- A small hand-opened door in the front of a laser cutter; it swings out and down by 90 degrees.
- Datum: the opening's middle (x), its lower edge (z), and the panel's front face (y, inward).
- Opening: 168 x 116 mm in 1.5 mm steel. When shut, the door lies flush.
- Behind it, two frame walls stand 166 mm apart.
- Hinge pin: 5 mm, running across through both walls at y = 11.5, z = 11.5.
- Magnetic catch, 20 N: 40 mm wide, centred, its face at y = 1.5, from z = 105 to 117.
- Hand pull: bought, snaps into an 80 x 36 mm cut-out in 1.5 mm sheet and reaches 14 mm behind the face.
- No load but the hand's.
- 300 a year.

Since the catch needs steel to hold, the door is 1.5 mm DC01, laser-cut and bent into a shallow U. Its rear face meets the magnet directly.

The face is 165 mm wide, with 0.5 mm to each frame wall, and 112 mm high, with 2 mm above and below. The two sides fold back 20 mm and carry 5.3 mm holes for the pin, so no separate hinge is needed.

The pin's place sets the swing. The lower front corner is 14.9 mm from the axis, and it drops that far only after it has passed behind the panel. While it crosses the panel's thickness it clears the edge by 0.4 mm. At 90 degrees the outer face lies level with the opening's lower edge and rests there, which stops the door.

The pull's cut-out is in the middle of the face, clear of both catch and pin.

The model, in build123d:

```python
"""Hatch. x runs from the opening's middle; the panel's front face lies at y = 16 and the opening's lower edge at z = 262."""

import math
from functools import cache
from build123d import *

INSET = 16
T = 1.5
GAP = 2
HATCH_HALF = 84
HATCH_Z = (262, 378)
HATCH_PIVOT = 11.5
PULL_CUT = (80, 36)
X = Vector(1, 0, 0)
Z = Vector(0, 0, 1)
UP = (Align.CENTER, Align.CENTER, Align.MIN)
CUT = Mode.SUBTRACT


def outline(points):
    """A face through the points (u, v), or (u, v, corner radius)."""
    corners, edges = [], []
    for before, here, after in zip([points[-1], *points], points, [*points[1:], points[0]]):
        p = Vector(*here[:2])
        a, b = (Vector(*before[:2]) - p).normalized(), (Vector(*after[:2]) - p).normalized()
        if len(here) == 2:
            corners.append((p, None, p))
        else:
            half = math.radians(a.get_angle(b)) / 2
            run = here[2] / math.tan(half)
            corners.append((p + a * run, p + (a + b).normalized() * (here[2] / math.sin(half) - here[2]), p + b * run))
    for (start, mid, end), (following, _, _) in zip(corners, [*corners[1:], corners[0]]):
        if mid is not None:
            edges.append(Edge.make_three_point_arc(start, mid, end))
        if (following - end).length > 1e-6:
            edges.append(Edge.make_line(end, following))
    face = Face(Wire(edges))
    return face if face.normal_at().Z > 0 else -face


def shifted(points, t):
    """The line that runs t to the right of the points."""
    ways = [(Vector(*b) - Vector(*a)).normalized().cross(Z) for a, b in zip(points, points[1:])]
    moved = [Vector(*p) + (a + b) * (t / (1 + a.dot(b))) for p, a, b in zip(points, [ways[0], *ways], [*ways, ways[-1]])]
    return [(p.X, p.Y) for p in moved]


def bent(points, t):
    """Section of a sheet t thick that lies to the right of the points, with an inside radius of t at each bend."""
    left, right = list(points), shifted(points, t)
    for k in range(1, len(points) - 1):
        a, b, c = (Vector(*p) for p in points[k - 1:k + 2])
        turns_right = (b - a).cross(c - b).Z < 0
        left[k], right[k] = (*left[k], 2 * t if turns_right else t), (*right[k], t if turns_right else 2 * t)
    return outline(left + right[::-1])


def section(face, plane, start, end, mode=Mode.ADD):
    """Extrudes a face on Plane.XY, YZ or XZ from start to end, along z, x or y."""
    way = Vector(*(abs(v) for v in plane.z_dir))
    extrude(Pos(way * start) * (plane * face), end - start, dir=way, mode=mode)


def facing(points, way):
    """Places at the points, with their z along way."""
    return [Plane(p, z_dir=way).location for p in points]


def rod(points, way, d, length, mode=Mode.ADD):
    with Locations(*facing(points, way)):
        Cylinder(d / 2, length, align=UP, mode=mode)


def drill(points, way, d, depth):
    """Plain holes, or through threads at their major diameter."""
    rod(points, way, d, depth, CUT)


def rounded(us, vs, r):
    return outline([(us[0], vs[0], r), (us[1], vs[0], r), (us[1], vs[1], r), (us[0], vs[1], r)])


def about(middle, size):
    return middle - size / 2, middle + size / 2


@cache
def make_hatch():
    half = HATCH_HALF - T
    with BuildPart() as hatch:
        section(bent([(half, INSET + 20), (half, INSET), (-half, INSET), (-half, INSET + 20)], T), Plane.XY, HATCH_Z[0] + GAP, HATCH_Z[1] - GAP)
        section(rounded(about(0, PULL_CUT[0]), about(sum(HATCH_Z) / 2, PULL_CUT[1]), 1), Plane.XZ, INSET, INSET + T, CUT)
        drill([(-half, INSET + HATCH_PIVOT, HATCH_Z[0] + HATCH_PIVOT)], X, 5.3, 2 * half)
    return hatch.part


result = make_hatch()
```
